Under the nose of a 500 g indoor robot, this piece carries a bought ball caster, which may take the whole 5 N of weight. Measured from the ball's vertical axis, the caster's flat top is 15 mm across, with two lugs, 4.8 mm wide, that reach 9.9 mm to either side and have M2 threads at 7.5 mm; above, the frame's two feet, 2 mm thick and flat underneath from 4 mm outward on either side, have 4.8 mm holes over those threads and M3 clearance holes 5.5 mm ahead and 16.5 mm to either side, through which screws come down from a sensor board. Production is 3,000 a year.

The ball pushes straight up under the 8 mm gap between the flats of the feet. Even if the plate alone bridges it, 5 N makes 10 N mm on a section of 12.3 mm³, under 1 MPa, so it hardly bends. A flat 2 mm piece of 5052-H32 is enough, cut by laser and then tapped.

A bar 42 mm wide and 10 mm long reaches both feet. It holds the two M3 threads, four turns each, so no loose nuts are needed under the robot. A tongue 22 mm wide at its end runs back 8.5 mm behind the ball's axis and backs the caster's full 15 mm top.

The caster's M2 screws come down from above through 2.4 mm holes. Their heads, 4 mm across and 1.6 mm high, stand up into the 4.8 mm holes of the feet and stay below the sensor board. They also locate the plate while the M3 screws are started. All corners are rounded by 2.5 mm.

The model, in CadQuery:

```python
"""Caster plate. The ball's vertical axis stands at x = -106.5, y = 0; x runs to the rear, and z = 0 is the underside, on the caster."""

import cadquery as cq

LEFT, RIGHT = -1, 1
SIDES = (LEFT, RIGHT)
SHEET = 2
M3 = 3
M2_CLEAR = 2.4
FOOT_OUT = 21
FOOT_FRONT = -116.5
FOOT_HOLE_Y = 16.5
FOOT_HOLE_X = (-112, -101)
CASTER_X = -106.5
CASTER_SCREW_Y = 7.5
CASTER_BAR, CASTER_TONGUE = 10, (22, 18.5)


def both_sides(half, axis=0):
    """A closed outline from one half of it, mirrored in that coordinate."""
    return [*half, *((-a, b) if axis == 0 else (a, -b) for a, b in reversed(half))]


def holes_caster_plate():
    return [(FOOT_HOLE_X[0], s * FOOT_HOLE_Y) for s in SIDES]


def blank_caster_plate():
    bar, end = FOOT_FRONT + CASTER_BAR, FOOT_FRONT + CASTER_TONGUE[1]
    half = [(end, CASTER_TONGUE[0] / 2), (bar, CASTER_TONGUE[0] / 2 + 3), (bar, FOOT_OUT), (FOOT_FRONT, FOOT_OUT)]
    return (
        cq.Workplane("XY")
        .polyline(both_sides(half, 1))
        .close()
        .extrude(SHEET)
        .edges("|Z")
        .fillet(2.5)
        .faces(">Z")
        .workplane(origin=(0, 0, 0))
        .pushPoints([(CASTER_X, s * CASTER_SCREW_Y) for s in SIDES])
        .hole(M2_CLEAR)
    )


blank = blank_caster_plate()
plate = (
    blank.faces(">Z")
    .workplane(origin=(0, 0, 0))
    .pushPoints(holes_caster_plate())
    .hole(M3)
)

result = plate
```
